Two live contact blades must be gripped on a relay's moving carrier and kept insulated from the rivets, which touch the uninsulated armature. The circuits are tested at 1,500 V; I want at least 6 mm of surface path from blade to rivet.

Heights are from the blades' front face. The blades are 5 mm wide and 0.3 mm thick, centred 9.8 mm either side of the middle. Grip them from 2.0 to 8.8 mm below the hinge line; beyond that they must bend freely. Above it their soldered tails lean forward.

On the carrier, 5.4 mm below the hinge and 4.4 mm either side of the middle, stand two sleeves of 3.8 mm, 1.1 mm high. Each stands in a round moat of 5.8 mm, 2.1 mm deep. Each sleeve holds a 2 mm rivet, whose 3.5 mm head seats at 2.2 mm and is 1.2 mm tall. Two 1.2 mm pegs pass through each blade, 3.8 and 7.0 mm below the hinge, and stand 0.7 mm high. Midway between the sleeves a pad 2.4 mm wide stands level with the blades' front face, to keep what clamps them from bowing. The carrier is 26 mm wide. We build 100,000 relays a year with one each.

Grip and creepage pull on the same small area round the rivets. I mould the plate in glass-filled PBT of a flame-retardant V-0 grade, which is stiff, insulates well and resists flame; ordinary PBT burns.

The plate is 26 × 6.8 × 1.8 mm, so its lower edge sets where the blades start to bend. The clamping force must not be lost on the sleeves or pegs. The pockets for sleeves and pegs are therefore 0.1 and 0.2 mm deeper than what enters them.

Round each rivet a shroud of 5.6 mm reaches 2.0 mm down into the moat, over the sleeve. The path from blade to rivet then runs 1.7 mm down, 0.8 across, 3.1 up and 0.8 in: 6.4 mm. Without shrouds it would be about 3 mm over the plate's back.

The rivets' heads sit in a common slot, on a 1.0 mm floor above the sleeves' pockets. A rim 4.2 mm high surrounds the slot. It stands 0.8 mm above the heads, between them and the live tails.

The part in build123d (millimetres):

```python
"""Clamp plate."""

from build123d import *

DRAFT = 0.7
PLAY, FIT = 0.2, 0.1  # where pieces move, and where they sit
SIDES = (-1, 1)
QUARTERS = [(sx, sy) for sy in SIDES for sx in SIDES]
IRON_T = 1.5
CARRIER_W = 26
APRON_T = 1.2
CLAMP_DOWN = 5.4
CLAMP_H = 6.8
CLAMP_PLATE_T = 1.8
RIM_W = 16
RIM_H = 4.2
RIVET_X = 4.4
RIVET_HOLE = 2.1
RIVET_GRIP = 7
SLEEVE_D = 3.8
SLEEVE_TOP = 5.9
SHROUD_D = 5.6
BLADE_PEG = 1.2
BLADE_PEG_PITCH = 3.2
POLE_X = 9.8
BLADE_T = 0.3
BLADE_SEAT = 4.5


def level(z):
    return Plane.XY.offset(z)


def rivet_places():
    return Locations([(s * RIVET_X, -CLAMP_DOWN) for s in SIDES])


def peg_places():
    return Locations([(sx * POLE_X, sy * BLADE_PEG_PITCH / 2 - CLAMP_DOWN) for sx, sy in QUARTERS])


seat = BLADE_SEAT + BLADE_T
with BuildPart() as plate:
    with BuildSketch(), Locations((0, -CLAMP_DOWN)):
        RectangleRounded(CARRIER_W, CLAMP_H, 0.6)
    extrude(amount=CLAMP_PLATE_T)
    with BuildSketch(), Locations((0, -CLAMP_DOWN)):  # rim round the rivets' heads
        RectangleRounded(RIM_W, CLAMP_H + 0.8, 2.5)
    extrude(amount=RIM_H, taper=2 * DRAFT)
    fillet(plate.edges().group_by(Axis.Z)[-1], 0.6)
    with BuildSketch(level(RIVET_GRIP - seat)), Locations((0, -CLAMP_DOWN)):
        SlotCenterToCenter(2 * RIVET_X, 4)
    extrude(amount=3, mode=Mode.SUBTRACT)
    with BuildSketch(), rivet_places():
        Circle(SHROUD_D / 2)
    extrude(amount=IRON_T + APRON_T + FIT - seat)
    with BuildSketch(level(SLEEVE_TOP + FIT - seat)), rivet_places():  # clear of the sleeves, so that the blades are gripped
        Circle((SLEEVE_D + FIT) / 2)
    extrude(amount=-SLEEVE_TOP, taper=-DRAFT, mode=Mode.SUBTRACT)
    with BuildSketch(), peg_places():
        Circle((BLADE_PEG + PLAY) / 2)
    extrude(amount=0.9, mode=Mode.SUBTRACT)
    with rivet_places():
        Hole(RIVET_HOLE / 2)

result = plate.part
```
